The rear roller of a tracked pool robot carries soft brush sleeves and foam rings. The right wheel turns the roller; the left wheel must turn freely at its other end, so that the robot can steer.

- End pieces: their flanges face each other 309.6 mm apart. The free one needs 0.6 mm of end play.
- Right end piece: a cup 39.09 mm across and 18 long, with a key 5.8 wide and 6 long that reaches to radius 21.3.
- Left end piece: a cup 38.7 mm across at its flange, 36 long, tapering by 0.6° a side. The track pulls on its wheel outside the bearing, with a tilting moment of up to 6.7 N m, and this joint must keep the wheel within about half a degree.
- Sleeves and rings: 43 mm bore, stretched on, 308.4 mm long in all.
- Pool water inside and out.
- 30,000 a year, at low cost.

A constant round section is cheapest as extruded PVC tube, cut to length. It needs no protection from pool water. I take 44 mm outside, so that the 43 mm sleeves grip, with a 3.5 mm wall, which gives a 37 mm bore. The length is 309 mm, which leaves the 0.6 mm of end play.

An extruded bore is not accurate enough for the cups, so both ends are bored. The right end is 39 mm for 19 mm, a light press fit, with one 6 mm notch for the key.

The left end has no notch. Its seat starts at 39 mm, follows the cup's 0.6° taper and is 37 mm deep, so the cup bears over its whole length. With 0.3 mm of play over 36 mm the wheel can lean by 0.5°; half that length would double the lean. Boring leaves 2.5 mm of wall at the ends.

The left seat sets the 3.5 mm wall. At its deep end the seat is 38.2 mm across, so with a 3 mm wall and a 38 mm bore the tool would take off only 0.11 mm a side. An extruded wall can well come out 0.25 mm thin: the bore would then be 38.5 mm, the last 13 mm of the seat would stay uncut, and the wheel could lean by 0.7°. In the 37 mm bore the tool takes off 0.61 mm a side there, and still 0.36 mm if the wall is 0.25 mm thin, so the seat is cut to its full depth.

CAD program (build123d, mm):

```python
"""Rear tube. It stands on its left end, at z = 0; the right end, with the notch, is at the top."""

import math
from build123d import *

RIB_DRAFT = 0.6  # degrees a side: the taper of the left seat
UP = (0, 0, 1)
DOWN = (0, 0, -1)
TUBE_D = 44
TUBE_WALL = 3.5  # the left seat is cut to its full depth, even where the extruded wall comes out thin
ROLLER_KEY = 6
SEAT_D, SEAT_LONG, IDLER_FLOAT = 39, 19, 0.6  # the ends are bored to size; the free end piece's end play
IDLER_SEAT_LONG = 37
ROLLER_END_X = 154.8


def tan(degrees):
    return math.tan(math.radians(degrees))


def peg(at, way, diameter, length, draft=0.0):
    """A cylinder, or a cone that narrows by the draft."""
    seat = Plane(Vector(at), z_dir=Vector(way))
    return Solid.make_cone(diameter / 2, diameter / 2 - length * tan(draft), length, seat) if draft else Solid.make_cylinder(diameter / 2, length, seat)


def cut(*shapes):
    add(list(shapes), mode=Mode.SUBTRACT)


REAR_TUBE_LONG = 2 * ROLLER_END_X - IDLER_FLOAT
length = REAR_TUBE_LONG
keyed_ends = (REAR_TUBE_LONG,)

with BuildPart() as tube:
    Cylinder(TUBE_D / 2, length, align=(Align.CENTER, Align.CENTER, Align.MIN))
    Hole(TUBE_D / 2 - TUBE_WALL)
    cut(*[peg((0, 0, end), way, SEAT_D, SEAT_LONG) if end in keyed_ends else peg((0, 0, end), way, SEAT_D, IDLER_SEAT_LONG, RIB_DRAFT) for end, way in ((0, UP), (length, DOWN))])
    with BuildSketch(Plane.YZ):  # notch for the key
        with Locations(*[(0, end) for end in keyed_ends]):
            SlotCenterToCenter(2 * ROLLER_KEY, ROLLER_KEY, rotation=90)
    extrude(amount=TUBE_D, mode=Mode.SUBTRACT)

result = tube.part
```
